At the back of a mobile robot, an inner cover must hide the frame but leave controls and a scanner free. Measured from the turning axis on the floor, rear at +y, a switch panel of 190 x 76 mm faces rearward at y = 482, centred at z = 150; its controls fill 160 x 60 mm. A laser scanner at (0, 481) scans at z = 82 and should see a little more than a half circle. Two other scanners look back along the flanks at z = 225, so above z = 215 the cover must stay inside x = ±387. An outer skirt, 528 mm in inner radius round this cover's foot, is bonded on over 2 mm of adhesive. A top cover's rim hangs outside this cover down to z = 239, and must hide its upper edge. Side covers end at y = 279, and two frame tabs take M5 screws 30 degrees to each side of the rear, at z = 79. Volume: 800 a year.

Black ABS sheet, 6 mm thick, is vacuum formed nose up, two shells at a time and foot to foot, then parted, trimmed on a router and drilled. That tool has about twice the area of its footprint, 0.62 against 0.31 m2, so the sheet thins to the 3 mm wall that is drawn, on average. The sides close in by 2.5 mm toward the rear, which lets the shell leave its tool.

A 170 x 68 mm opening frames the controls and hides the panel's edges. The scanner looks through a slot 490 mm long and 15 high, with 6 mm below its plane and 9 above. At the slot's ends the wall has curved forward to y = 465, 16 mm ahead of the scanner's axis. That adds almost 4 degrees a side, so it sees about 187.

Above z = 208 the wall steps in to x = ±386, which keeps the flank scanners' view open. Its foot has a radius of 526 mm, so the skirt gets its 2 mm of adhesive all round. Two 5.5 mm holes take the screws.

CAD program (CadQuery, mm):

```python
"""Rear band."""

import math
import cadquery as cq

PLAN_R, HALF_W, CORNER_R = 539, 415, 60
WALL = 3
BOND = 2
RUN_ON = 10
WAIST, LEAN_Z, SHOULDER, SKIRT_TOP = 8, 110, 18, 194
BAND_BOTTOM = 60
BAND_TOP = 248
BAND_INSET = WALL + BOND
LEDGE_Z = 202
GROOVE = 29
GROOVE_Z = 208
REAR_SEAM = 280
NOSE_LEAN, NOSE_SET_BACK, NOSE_TAPER = 22, 30, 2.5
REAR_SLOT_X, REAR_SLOT_Z, REAR_MOUTH, PANEL_Z, REAR_SCREW_ANGLE = 245, (76, 91), (170, 68), 150, 30
END_SCREW_Z = 79
CLEAR = {3: 3.4, 4: 4.5, 5: 5.5, 6: 6.6, 8: 9}
SIDES = (1, -1)

BAND_R = PLAN_R - WAIST - BAND_INSET


def plan(inset, z, set_back):
    """The plan at height z, drawn in by inset; the rear may be set back, and its sides close in, for draft."""
    w, r = HALF_W - inset, PLAN_R - inset
    rear_w = w - NOSE_TAPER
    front, rear = -math.sqrt(r * r - w * w), math.sqrt(r * r - rear_w**2) - set_back
    outline = (
        cq.Workplane("XY", origin=(0, 0, z))
        .moveTo(w, front)
        .lineTo(w, REAR_SEAM - RUN_ON)
        .lineTo(rear_w, rear)
        .threePointArc((0, r - set_back), (-rear_w, rear))
        .lineTo(-w, REAR_SEAM - RUN_ON)
        .lineTo(-w, front)
        .threePointArc((0, -r), (w, front))
        .wire()
        .val()
    )
    corners = [v for v in outline.Vertices() if abs(v.Y) > REAR_SEAM]
    return outline.fillet2D(CORNER_R - inset, corners)


def rear_hull(depth=0):
    # Lofted through plans: the rear's upper half leans further in than the front's
    shift, curve = depth + BAND_INSET, []
    for k in range(5):
        z = LEAN_Z + k * (LEDGE_Z - 0.6 * depth - LEAN_Z) / 4
        share = (z - LEAN_Z) / (SKIRT_TOP - LEAN_Z)
        side, end = (
            math.hypot(1, 2 * share * lean / (SKIRT_TOP - LEAN_Z))
            for lean in (SHOULDER - WAIST, SHOULDER - WAIST + NOSE_LEAN)
        )
        curve.append((WAIST + (SHOULDER - WAIST) * share**2 + shift * side, z, NOSE_LEAN * share**2 + shift * (end - side)))
    top = [(GROOVE + depth, GROOVE_Z - 0.5 * depth, NOSE_SET_BACK), (GROOVE + depth, BAND_TOP + RUN_ON, NOSE_SET_BACK)]
    runs = [[(WAIST + shift, BAND_BOTTOM - RUN_ON, 0), curve[0]], curve, [curve[-1], top[0]], top]
    first, *rest = [cq.Solid.makeLoft([plan(*row) for row in run]) for run in runs]
    return cq.Workplane(obj=first.fuse(*rest).clean())


def opening(width, height, z):
    """A cutter with round corners, through the rear end."""
    corner_r = 4
    return (
        cq.Workplane("XZ", origin=(0, 0, z))
        .rect(width, height)
        .extrude(-(PLAN_R + RUN_ON))
        .edges("|Y")
        .fillet(corner_r)
    )


band = rear_hull().cut(rear_hull(WALL))
band = band.intersect(
    cq.Workplane("XY", origin=(-PLAN_R, REAR_SEAM, BAND_BOTTOM))
    .box(2 * PLAN_R, PLAN_R - REAR_SEAM, BAND_TOP - BAND_BOTTOM, centered=False)
)

# for the switch panel and the rear scanner
band = band.cut(opening(*REAR_MOUTH, PANEL_Z))
band = band.cut(opening(2 * REAR_SLOT_X, REAR_SLOT_Z[1] - REAR_SLOT_Z[0], sum(REAR_SLOT_Z) / 2))

screw_hole = cq.Workplane("XZ", origin=(0, BAND_R, END_SCREW_Z)).circle(CLEAR[5] / 2).extrude(25, both=True)
for way in SIDES:
    band = band.cut(screw_hole.rotate((0, 0, 0), (0, 0, 1), way * REAR_SCREW_ANGLE))

result = band
```
